Two cast lifting arms of a self-folding wheelchair are tied together by a pair of identical rods, which also take the forces of the folding drive. The arms' inner faces are 84 mm apart, and each has a round seat 14.05 mm in diameter and 8 mm deep, with an 8.5 mm hole through the 8 mm of metal behind it, open to the outside. On one rod an actuator's eye, 20 mm wide with a 14.05 mm bore, turns at the middle and can load it with 8,000 N; on the other, a link turns on two bushes centred about 37 mm from the middle. Production takes 4,000 rods a year.

The actuator's rod decides the size. If the seats only support it at their mouths, 4,000 N on each side act on a lever of 37 mm, from the seat's mouth to the middle of half the eye. That is 148 N m, and 550 MPa in a 14 mm bar. Plain structural steel would bend, so the rod is quenched and tempered 42CrMo4, turned from bar and zinc plated.

It is 100 mm long: 84 between the arms and 8 in each seat. The seats carry the shear, so the screws only clamp. Each end has an M8 thread 15 mm deep, for a screw through the hole behind the seat. The drilled holes end 31 mm from the middle, outside the length where bending is greatest.

The diameter is the same from end to end, so the eye, the bushes and the seats all fit one plain bar, with small chamfers to lead it in.

The model, in CadQuery:

```python
"""Cross rod."""

import cadquery as cq

PITCH = {3: 0.5, 4: 0.7, 5: 0.8, 6: 1.0, 8: 1.25, 10: 1.5}  # ISO metric coarse
ARM_IN_Y = 42
CROSS_ROD_D = 14
ROD_SEAT = 8

CROSS_ROD_HALF = ARM_IN_Y + ROD_SEAT
TAP_D = 8
TAP_DEPTH = 15

result = (
    cq.Workplane("XY")
    .circle(CROSS_ROD_D / 2)
    .extrude(CROSS_ROD_HALF, both=True)
    .faces("<Z or >Z")
    .edges()
    .chamfer(0.5)
)

# threads are plain, and a blind one is drilled three pitches deeper
for end in ("<Z", ">Z"):
    result = (
        result.faces(end)
        .workplane(origin=(0, 0, 0))
        .hole(TAP_D, TAP_DEPTH)
        .faces(end)
        .workplane(origin=(0, 0, 0))
        .hole(TAP_D - PITCH[TAP_D], TAP_DEPTH + 3 * PITCH[TAP_D])
    )
```
